Under a bench heater's bath lies a flat aluminium clamp plate, 70 x 46 mm, close to 100 °C; the heater's plastic floor is 27 mm below it. This part keeps the heat up. From the plate's centre, a sensor's hexagon, 6 mm across flats, hangs 6 mm down at (0, 0), and a round safety cut-out, 14.8 mm across, hangs 5.4 mm below the plate at (0, -32.5), with terminals 6 mm longer. The cut-out has to feel the bath's temperature and not the draught from the floor's air slots. Screw heads of 5.6 mm stand under the plate's arms at (±24, ±31) and are tightened before this part goes on. There is no load but its own weight. 10,000 a year are needed.

This is a flat blanket with two holes: aramid felt, 8 mm thick, self-adhesive, cut with a steel-rule die. It stands the plate's heat and leaves 19 mm of air above the floor.

At 80 x 53 mm it overhangs the plate by 5 mm at the ends and 3.5 mm at the sides, so the plate's edges are covered from below, except at its arms. Wider felt would soon meet the screw heads, which are 1.7 mm away.

The cut-out lies almost wholly outside that rectangle. A round ear, 26 mm across, reaches out to it with a hole of 15.2 mm. That leaves 5.4 mm of felt round its body and only 0.2 mm of gap, so less air from the slots reaches it to cool it and delay its opening. The felt is deeper than the body, and the terminals come out below.

An 8 mm hole clears the sensor's hexagon, which is 6.9 mm over its corners.

The part in CadQuery (millimetres):

```python
"""Insulation pad. Aramid felt under the clamp plate, round the sensor and the cut-out"""

import cadquery as cq

SENSOR_AT, CUT_OUT_AT, CUT_OUT_SEAT = (0, 0), (0, -32.5), 18
FELT_T = 8
FELT_WEB = 4
FELT_PAD = (80, 53)

seat = (
    cq.Workplane("XY")
    .center(*CUT_OUT_AT)
    .circle(CUT_OUT_SEAT / 2 + FELT_WEB)
    .extrude(FELT_T)
)

pad = (
    cq.Workplane("XY")
    .rect(*FELT_PAD)
    .extrude(FELT_T)
    .edges("|Z")
    .fillet(4)
    .union(seat)
    .edges("|Z")
    .edges(
        cq.selectors.BoxSelector(
            (-30, -FELT_PAD[1] / 2 - 0.01, 0),
            (30, -FELT_PAD[1] / 2 + 0.01, FELT_T),
        )
    )
    .fillet(1)
)

pad = (
    pad.faces(">Z")
    .workplane(origin=(0, 0, 0))
    .pushPoints([CUT_OUT_AT])
    .hole(2 * 7.6)
    .faces(">Z")
    .workplane(origin=(0, 0, 0))
    .pushPoints([SENSOR_AT])
    .hole(2 * 4)
)

result = pad
```
